This part keeps a load wheel on its fixed axle.
- The outer ball bearing's inner ring has a 45 mm bore, and its shoulder is 64 mm in diameter. The ring's face stands 0.5 mm proud of the axle's end.
- An M16 hexagon bolt goes into the axle's centre.
- The part must press on the inner ring only. The outer ring and seal turn with the wheel.
- A cap closes the hub 20 mm beyond the ring's face, and the bolt's 10 mm head has to fit in there too.
- Side force from the wheel in a turn: 10 kN.
- Quantity: 600 a year.

The bearing ring sets the diameter. At 58 mm the washer overlaps the 45 mm bore by 6.5 mm all round, yet stays inside the 64 mm shoulder, so it can't rub on the seal. The contact area is 1,052 mm², and 10 kN presses on it with 9.5 MPa.

It is 6 mm thick. With the bolt head that makes 16 mm, which leaves 4 mm under the cap. Because the ring stands 0.5 mm proud, the flat inner face clamps the bearing and not the axle. The bore of 17.5 mm clears the M16 bolt.

Between the bolt head and the ring the washer bends: 10,000 N / π x 14 mm / 243 mm³ = 183 MPa. S235 bears that, but the bolt must be tightened lightly, to 35 N m, and held with threadlocker. That clamps with about 35 N m / (0.2 x 0.016 m) = 10.9 kN, just over the side force, so the ring stays seated in a turn. It bends the washer with about 200 MPa, under the 235 MPa at which S235 yields, and the side force adds little to that, since the clamped ring is far stiffer than the washer. The usual 200 N m for an M16 bolt would bend the washer for good. The washer is turned from bar, with a 1 mm chamfer on the outer edge, then tumbled and zinc-plated.

CAD program (build123d, mm):

```python
"""End washer."""

import math
from functools import cache
from build123d import *

END_WASHER = [(58, 0), (58, 5), (56, 6)], [(17.5, 0), (17.5, 6)]


def outline(corners):
    """A face through corners (u, v) or (u, v, radius)."""
    points, edges, ends = [Vector(c[0], c[1]) for c in corners], [], []
    for k, c in enumerate(corners):
        here = points[k]
        back, on = (points[k - 1] - here).normalized(), (points[(k + 1) % len(points)] - here).normalized()
        radius, half = c[2] if len(c) > 2 else 0, math.radians(back.get_angle(on)) / 2
        reach = radius / math.tan(half)
        ends.append((here + back * reach, here + (back + on).normalized() * (radius / math.sin(half) - radius) if radius else here,
                     here + on * reach))
    for before, (first, middle, last) in zip(ends[-1:] + ends, ends):
        if (first - before[2]).length > 1e-6:
            edges.append(Edge.make_line(before[2], first))
        if (last - first).length > 1e-6:
            edges.append(Edge.make_three_point_arc(first, middle, last))
    face = Face(Wire(edges))
    return face if face.normal_at().Z > 0 else -face


def half_section(outside, inside=()):
    """Half the section of a round piece, from rows of (diameter, z)."""
    inside = list(inside) or [(0, outside[0][1])]
    inside += [(0, outside[-1][1])] * (inside[-1][1] < outside[-1][1])
    corners = [(d / 2, z) for d, z in [*outside, *reversed(inside)]]
    return Plane.XZ * outline([c for k, c in enumerate(corners) if c != corners[k - 1]])


def turned(rows):
    with BuildPart() as part:
        revolve(half_section(*rows), Axis.Z)
    return part.part


@cache
def make_end_washer():
    return turned(END_WASHER)


result = make_end_washer()
```
